To free a rotary table from its worm, the operator pushes this small lever through 60 degrees with a finger or thumb. It stands out radially from a steel hub of 40 mm diameter, which has an M5 tapped hole through its 8 mm wall; a shaft sleeve lies just inside and must not be pressed. The hole's centre is 3.75 mm from a fixed flange on one side, and a 55 mm rim begins 7.5 mm from that flange on the other. The hub swings about an axis 2.5 mm off its own, which lies 2.3 mm farther from the lever's end measured along the lever; swinging takes up to 2 Nm about it. Coolant and oily hands reach it, and 1,500 are made yearly.

A straight pin is enough for a push of 60 degrees. It is turned from 5 mm free-cutting steel, so the M5 thread is cut on the full diameter, and chrome-plated for wet hands. In the 7.5 mm gap it leaves 1.25 mm on each side.

It stands 16 mm out of the hub, with its end 36 mm from the hub's axis and 8.5 mm beyond the rim, where a finger finds it. Pushed at 34 mm, which is 36.3 mm from the axis of the swing, 2 Nm needs 55 N. At the hub that is 55 N x 14 mm = 0.77 Nm, or about 123 MPa in the thread's 4 mm core, which this steel carries.

The thread is 7 mm long in an 8 mm wall, so it stays off the sleeve. It tightens on its own run-out; a relief groove would weaken the most bent section. The outer end has a 1 mm chamfer.

The part in OpenSCAD (millimetres):

```openscad
// Shift lever. Screwed home on its thread's run-out, like a stud.

$fn = 96;

PITCH = 0.8;
SHIFT_D = 5;
SHIFT_L = 16;
SHIFT_THREAD = 7;

tip = 0.7 * PITCH;  // the thread's chamfered end
chamfer = 1;

module lever() {
    r = SHIFT_D / 2;

    // the (radius, z) section of a turned piece
    rotate_extrude()
        polygon([
            [0, -SHIFT_THREAD],
            [r - tip, -SHIFT_THREAD],
            [r, -SHIFT_THREAD + tip],
            [r, SHIFT_L - chamfer],
            [r - chamfer, SHIFT_L],
            [0, SHIFT_L]
        ]);
}

lever();
```
